- Job: closes a small recess in a robot's cast frame and holds four push buttons that release the brakes.
- Datum: the plate's centre, X along its length.
- Recess: 130 × 34 mm. Two M6 threads in the frame stand at X = ±74 mm.
- Between plate and frame lies a foam gasket, 3 mm thick, pressed to 2 mm. Steel spacers on the two screws, 10 mm across and 2 mm thick, stop the plate there. It must seal to IP67.
- Buttons: 12 mm threaded bodies at X = ±11 and ±33 mm, with nuts behind.
- On the front, a guard of 126 × 44 mm is welded on round the buttons.
- Behind, a circuit board stands on two weld studs at X = ±52 mm.
- Load: finger pressure and the gasket's push, about 160 N in all.
- 400 a year.

With only two screws, 148 mm apart, stiffness decides the seal. Without the guard, the foam's 160 N bows a 5 mm steel plate by about 0.06 mm. A 2 mm plate would bow by about 0.5 mm, even though the foam pushes less as the plate gives. That takes half of the squeeze in the middle, and the seal would leak there once the foam has taken a set. The guard, 10 mm thick, would hold the thin plate to about 0.02 mm, but then the seal would hang on the guard's welds. So it is 5 mm S235, which also takes the weld studs and the guard without burning through.

The plate is 166 × 50 mm. That leaves 8 mm of gasket along the recess's long sides and 18 mm at its ends, where the screws pass in their spacers, with 4 mm of foam on either side. The ends have a radius of 24 mm, nearly half round. Screw holes are 6.6 mm. Button holes are 12.2 mm, so the bodies drop in and their nuts do the clamping.

The laser cuts everything in one go. The plate is short enough to tumble, and it is painted after studs and guard are welded on.

The model, in CadQuery:

```python
"""Button plate."""

import cadquery as cq

CLEAR = {3: 3.4, 4: 4.5, 5: 5.5, 6: 6.6, 8: 9, 10: 11, 12: 13.5, 16: 17.5, 20: 22, 24: 30}
COVER_SHEET = 5
BUTTON_PLATE, BUTTON_SCREWS, BUTTON_PITCH = (166, 50), 148, 22
BUTTON_CORNER = 24
BUTTON_D = 12

BOTH = (1, -1)
BUTTONS = [((k - 1.5) * BUTTON_PITCH, 0) for k in range(4)]
BUTTON_FIXINGS = [(side * BUTTON_SCREWS / 2, 0) for side in BOTH]

plate = (
    cq.Workplane("XY")
    .box(*BUTTON_PLATE, COVER_SHEET, centered=(True, True, False))
    .edges("|Z")
    .fillet(BUTTON_CORNER)
)
for points, d in [(BUTTON_FIXINGS, CLEAR[6]), (BUTTONS, BUTTON_D + 0.2)]:
    plate = plate.cut(cq.Workplane("XY").pushPoints(points).circle(d / 2).extrude(COVER_SHEET))

result = plate
```
